Upper half of the case for a tiny video camera that hangs under a quadcopter. Datum: the seam (z 0), at the middle of the case's front wall, y rearward, mm.

- Adhesive pad, 24 × 22, centred at y 20, sticks to a flat face at z 4. The camera, up to 7 g, hangs from it.
- Lower half: 1.2 screws come up through it at (±12.2, 4.5) and (±12.2, 22.5), reaching z 2.8. It has 1.3 locating holes at (±11.4, −4.6).
- Circuit board: 19.6 × 30, centred at y 15.75, top at z −1; to be clamped at (±8.8, 3) and (±8.8, 29).
- Memory card, 11 wide, leaves at the rear, centred at z −0.15; pushed by fingernail.
- Lens hood: 19.4 wide, with side tabs 1.6 × 3.2 × 2.4 centred on the seam, y −3.3 to −0.1.
- Three 0.8 leads, already soldered near (−1.6, 4) and with a three-pole plug on their far end, enter from above, near the front.
- Recording light at (−6, 4) must show.
- 100,000 a year.

The leads are soldered before the case closes and have a plug on the far end, so they cannot be threaded through a small hole. The lid has a notch 4.2 wide, open to roof, front and seam, and drops over them.

It is a 0.6 wall shell in nylon, injection moulded and parted at the seam. The shell is 26.4 × 31.5, with a flat roof for the pad. Four bosses with 0.95 pilot holes, 3.35 deep, take the screws from below, so no screw breaks the bonded face.

Posts 1.6 across reach down to the board at its four clamping points. At the front, two cheeks stand either side of the hood. Half of each tab's pocket is cut here, with 4° tapered sides and small crush ribs, so driving the screws wedges the hood tight. Pegs 1.15 across under the cheeks enter the 1.3 holes and line up the halves.

The rear wall has its half of the card slot, widened in the middle for a fingernail. A 1.4 hole shows the light.

The model, in build123d:

```python
"""Camera top, drawn in the quadcopter's axes: the brief's datum lies at (0, -24, 9)."""

import math
from build123d import *

DRAFT = 1
SLACK = 0.2  # between two mouldings that must latch or close
SEAT_PLAY = 0.2
CRUSH_RIB_D = 0.5
CASE_PILOT_D = 0.95
BOARD_T = 0.6
CASE_W = 26.4
CASE_SEAM = 9
CASE_TOP = 13
CASE_FRONT = -24
CASE_L, CASE_WALL, CASE_CORNER, CASE_EDGE, CASE_BOSS_D = 31.5, 0.6, 1, 0.4, 2.6
CASE_Y = CASE_FRONT + CASE_L / 2
CHEEK_W = 3.2
CHEEK_L = 6
CHEEK_CORNER = 0.7
CHEEK_TOP = 11.4
PEG_D, PEG_L, PEG_Y, PEG_PLAY = 1.3, 1.5, -28.6, 0.15
FLUTE_D, FLUTE_DEPTH = 2.4, 0.35
LUG_X = 12.2
LUG_D = 4.4
LUG_YS = (-19.5, -1.5)
EAR_REACH, EAR_Y, EAR_L, EAR_Z = 16.8, 4, 3, (7, 11.2)
POST_D, POST_X, POST_YS = 1.6, 8.8, (-21, 5)
ENTRY_X, ENTRY_W, ENTRY_END = 0.2, 4.2, -17.9  # a notch open to the seam: the lid goes on over the soldered leads
HOOD_W = 19.4
HOOD_BACK = -24.1
TAB_W, TAB_L, TAB_H, TAB_WEDGE, TAB_CRUSH = 1.6, 3.2, 2.4, 4, 0.05  # the pockets close in by this angle, and bite so far into each face
STATUS_AT, STATUS_D = (-6, -20), 1.4  # window over the recording lamp
RECORDER_Z = 7.4
CARD_W = 11
CARD_T = 0.7
CARD_SOCKET_H = 1.7
NAIL_W, NAIL_H = 7, 3.4  # window round the card's end
CARD_Z = RECORDER_Z + BOARD_T + CARD_SOCKET_H / 2


def case_block(x, y, width, length, corner, end_z):
    """A drafted block from the case's seam to a height, with rounded corners and edges."""
    with BuildPart() as block:
        with BuildSketch(Plane.XY.offset(CASE_SEAM)):
            with Locations((x, y)):
                RectangleRounded(width, length, corner)
        extrude(amount=end_z - CASE_SEAM, taper=DRAFT)
        fillet(block.faces().sort_by(Axis.Z)[-1 if end_z > CASE_SEAM else 0].edges(), CASE_EDGE)
    return block.part


def tab_pockets(way):
    """Wedge-shaped pockets in the cheeks, with crush ribs on their floors: the case's screws clamp the hood's tabs in them."""
    more = 2 * (TAB_H / 2 * math.tan(math.radians(TAB_WEDGE)) - TAB_CRUSH)
    with BuildPart() as pockets:
        with BuildSketch(Plane.XY.offset(CASE_SEAM)):
            with Locations((0, HOOD_BACK - TAB_L / 2)):
                Rectangle(HOOD_W + 2 * TAB_W + more, TAB_L + more)
        extrude(amount=way * (TAB_H + SEAT_PLAY) / 2, taper=TAB_WEDGE)
        with BuildSketch(Plane.YZ):
            with Locations(*[(y, CASE_SEAM + way * ((TAB_H + CRUSH_RIB_D) / 2 - TAB_CRUSH)) for y in (HOOD_BACK - CRUSH_RIB_D, HOOD_BACK - TAB_L + CRUSH_RIB_D)]):
                Circle(CRUSH_RIB_D / 2)
        extrude(amount=HOOD_W, both=True, mode=Mode.SUBTRACT)
    return pockets.part


def card_window():
    """The microSD slot, widened in the middle for a fingernail."""
    with BuildPart() as window:
        with Locations((0, CASE_FRONT + CASE_L - CASE_WALL, CARD_Z)):
            Box(CARD_W + 0.6, 2 * CASE_WALL, CARD_T + 0.6)
            Box(NAIL_W, 2 * CASE_WALL, NAIL_H)
    return window.part


def lead_entry():
    with BuildPart() as notch:
        with BuildSketch(Plane.XY.offset(CASE_SEAM)):
            with Locations((ENTRY_X, ENTRY_END)):
                RectangleRounded(ENTRY_W, ENTRY_END - CASE_FRONT + 2, 1, align=(Align.CENTER, Align.MAX))
        extrude(amount=CASE_TOP - CASE_SEAM, taper=DRAFT)
    return notch.part


def case_half(outer_z, cheek_z, ear_z, lug_z, boss_d):
    """What both halves of the camera case share, drawn from the seam to the given heights."""
    way, seam = math.copysign(1, outer_z - CASE_SEAM), Plane.XY.offset(CASE_SEAM)
    lugs = [(side * LUG_X, y) for side in (1, -1) for y in LUG_YS]
    cheek_x = (HOOD_W + SLACK + CHEEK_W) / 2
    with BuildPart() as half:
        add(case_block(0, CASE_Y, CASE_W, CASE_L, CASE_CORNER, outer_z))
        for x in (cheek_x, -cheek_x):
            add(case_block(x, CASE_FRONT - CHEEK_L / 2 + CHEEK_CORNER, CHEEK_W, CHEEK_L + 2 * CHEEK_CORNER, CHEEK_CORNER, cheek_z))
        add(case_block((CASE_W / 2 + EAR_REACH) / 2 - CHEEK_CORNER, EAR_Y, EAR_REACH - CASE_W / 2 + 2 * CHEEK_CORNER, EAR_L, CHEEK_CORNER, ear_z))
        with BuildSketch(seam):
            with Locations(*lugs):
                Circle(LUG_D / 2 - 0.05)
        extrude(amount=lug_z - CASE_SEAM, taper=DRAFT)
        with BuildSketch(seam):
            with Locations((0, CASE_Y)):
                RectangleRounded(CASE_W - 2 * CASE_WALL, CASE_L - 2 * CASE_WALL, 0.3)
            with Locations(*lugs):
                Circle(boss_d / 2, mode=Mode.SUBTRACT)
            with Locations(*[(x, CASE_FRONT + FLUTE_DEPTH - FLUTE_D / 2) for x in (cheek_x, -cheek_x)]):  # the wall behind the cheeks
                Circle(FLUTE_D / 2 + CASE_WALL, mode=Mode.SUBTRACT)
        extrude(amount=outer_z - way * CASE_WALL - CASE_SEAM, taper=DRAFT, mode=Mode.SUBTRACT)
        board_face = RECORDER_Z + BOARD_T * (way > 0)
        with BuildSketch(Plane.XY.offset(board_face)):  # posts that clamp the recorder board
            with Locations(*[(side * POST_X, y) for side in (1, -1) for y in POST_YS]):
                Circle(POST_D / 2)
        extrude(amount=outer_z - way * CASE_WALL / 2 - board_face, taper=-DRAFT)
        add(tab_pockets(way), mode=Mode.SUBTRACT)
        add(card_window(), mode=Mode.SUBTRACT)
    return half.part, lugs, [(cheek_x, PEG_Y), (-cheek_x, PEG_Y)]


shell, lugs, pegs = case_half(CASE_TOP, CHEEK_TOP, EAR_Z[1], CASE_TOP - 0.2, CASE_BOSS_D)
with BuildPart() as top:
    add(shell)
    with BuildSketch(Plane.XY.offset(CASE_SEAM)):
        with Locations(*lugs):
            Circle(CASE_PILOT_D / 2)
    extrude(amount=CASE_TOP - CASE_SEAM - 0.65, mode=Mode.SUBTRACT)
    with BuildSketch(Plane.XY.offset(CASE_SEAM)):
        with Locations(*pegs):
            Circle((PEG_D - PEG_PLAY) / 2)
    extrude(amount=-PEG_L, taper=3 * DRAFT)
    with BuildSketch(Plane.XY.offset(CHEEK_TOP)):
        with Locations(*[(x, CASE_FRONT + FLUTE_DEPTH - FLUTE_D / 2) for x, _ in pegs]):
            Circle(FLUTE_D / 2)
    extrude(amount=CASE_TOP - CHEEK_TOP, mode=Mode.SUBTRACT)
    add(lead_entry(), mode=Mode.SUBTRACT)  # the leads go in here, just behind the hood
    with BuildSketch(Plane.XY.offset(CASE_TOP)):
        with Locations(STATUS_AT):
            Circle(STATUS_D / 2)
    extrude(amount=-CASE_WALL, taper=3 * DRAFT, mode=Mode.SUBTRACT)

result = top.part
```
